- Backbone of a robot's wrist: joins the pitch drive to the servo that swings the hand.
- Datum: the pitch axis; x toward the hand, y across.
- One face: strain wave reducer with a 58 mm pilot 4 mm high, an 80 mm flange and eight M3 screws on a 72 mm circle.
- Other face, same axis: NEMA 23 stepper, pilot 38.1 × 1.6 mm, screws M4 on a 47.14 mm square, flange 5 mm thick. Its shaft plugs straight into the reducer.
- Same face: a servo of 42 × 42 × 84 mm centred at x = 84, lying along y from −39 to 45 with its swing axis parallel to y, M3 threads at x = 70 and 98, y = ±20; a cover with M3 inserts at x = 50, y = ±20.
- Pitch torque 16 N m. The swing servo gives way at 10 N m; the jaws are 215 mm beyond it.
- Made twice a year.

The stepper's shaft enters the reducer without a coupling, so the two pilots must share one axis. One plate with a unit on each face does that: its outline is laser-cut from 9.53 mm 6061, then the 58 mm recess, the 38.1 mm bore and all holes are milled in a single set-up.

The recess is 4.3 mm deep, which leaves 0.3 mm under the reducer's pilot and 5.2 mm of metal behind it. The stepper's threads lie outside the recess, so M4 × 12 screws find 7 mm of thread.

Round the axis the plate is an 86 mm disc. From there a 56 mm wide arm runs to x = 105, blended with 8 mm radii. The worst load is sideways: 10 N m at the servo means 47 N at the jaws, and 11.6 N m at the cover's two screw holes, the arm's weakest section. That gives about 16 MPa.

The part in FreeCAD (millimetres):

```python
"""Wrist plate. Carries the pitch reducer on one face, and the stepper and the yaw servo on the other."""

import math
import FreeCAD as App
import Part
from FreeCAD import Vector

BOTH = (1, -1)
THICK = 9.53
CLEAR = {3: 3.4, 4: 4.5, 5: 5.5, 6: 6.6, 8: 9.0}
WRIST_L = 84
WRIST_D = 86
FLAT_GEAR_PCD = 72
FLAT_GEAR_BODY = 58
FLAT_GEAR_DEPTH = 4
STEPPER_HOLES = 47.14
STEPPER_PILOT = 38.1
YAW_SIDE = 42
YAW_TOP = 45
YAW_SCREWS = [(y, z) for y in (-14, 14) for z in (-25, -65)]


def polar(r, degrees):
    return Vector(r * math.cos(math.radians(degrees)), r * math.sin(math.radians(degrees)), 0)


def circle_of(pcd, count, z=0, start=0):
    return [polar(pcd / 2, start + 360 * k / count) + Vector(0, 0, z) for k in range(count)]


def square_of(side, z=0):
    return [Vector(x * side / 2, y * side / 2, z) for x in BOTH for y in BOTH]


def drilled(points, d):
    """Cutters for holes right through the plate."""
    return [Part.makeCylinder(d / 2, THICK + 2, p - Vector(0, 0, 1)) for p in points]


def outline():
    """The round end and the arm, with the corners between them filleted."""
    r, half, end = WRIST_D / 2, 28, WRIST_L + YAW_SIDE / 2
    corner, neck = 4, 8
    neck_y = half + neck
    neck_x = math.sqrt((r + neck) ** 2 - neck_y ** 2)
    angle = math.degrees(math.atan2(neck_y, neck_x))

    # one side of the arm, from its end to the round
    side = [
        Vector(end, half - corner, 0),
        Vector(end - corner, half - corner, 0) + polar(corner, 45),
        Vector(end - corner, half, 0),
        Vector(neck_x, half, 0),
        Vector(neck_x, neck_y, 0) + polar(neck, 225 + angle / 2),
        polar(r, angle),
    ]
    a, b, c, d, e, f = side
    a2, b2, c2, d2, e2, f2 = [Vector(p.x, -p.y, 0) for p in side]
    curves = [
        Part.LineSegment(a2, a),
        Part.Arc(a, b, c),
        Part.LineSegment(c, d),
        Part.Arc(d, e, f),
        Part.Arc(f, Vector(-r, 0, 0), f2),
        Part.Arc(f2, e2, d2),
        Part.LineSegment(d2, c2),
        Part.Arc(c2, b2, a2),
    ]
    return Part.Face(Part.Wire([curve.toShape() for curve in curves]))


FLAT_GEAR_SEAT = FLAT_GEAR_DEPTH + 0.3

YAW_POINTS = [Vector(WRIST_L + y, YAW_TOP + z, 0) for y, z in YAW_SCREWS]
WRIST_COVER_POINTS = [Vector(50, s * 20, 0) for s in BOTH]
WRIST_PLATE_HOLES = (drilled(circle_of(FLAT_GEAR_PCD, 8, 0, 22.5), 3) + drilled(square_of(STEPPER_HOLES), 4)
                     + drilled(YAW_POINTS + WRIST_COVER_POINTS, CLEAR[3]))

plate = outline().extrude(Vector(0, 0, THICK))
plate = plate.cut(Part.makeCylinder(FLAT_GEAR_BODY / 2, FLAT_GEAR_SEAT + 1, Vector(0, 0, -1)))
plate = plate.cut(drilled([Vector(0, 0, 0)], STEPPER_PILOT) + WRIST_PLATE_HOLES)

result = plate.removeSplitter()
Part.show(result)
```
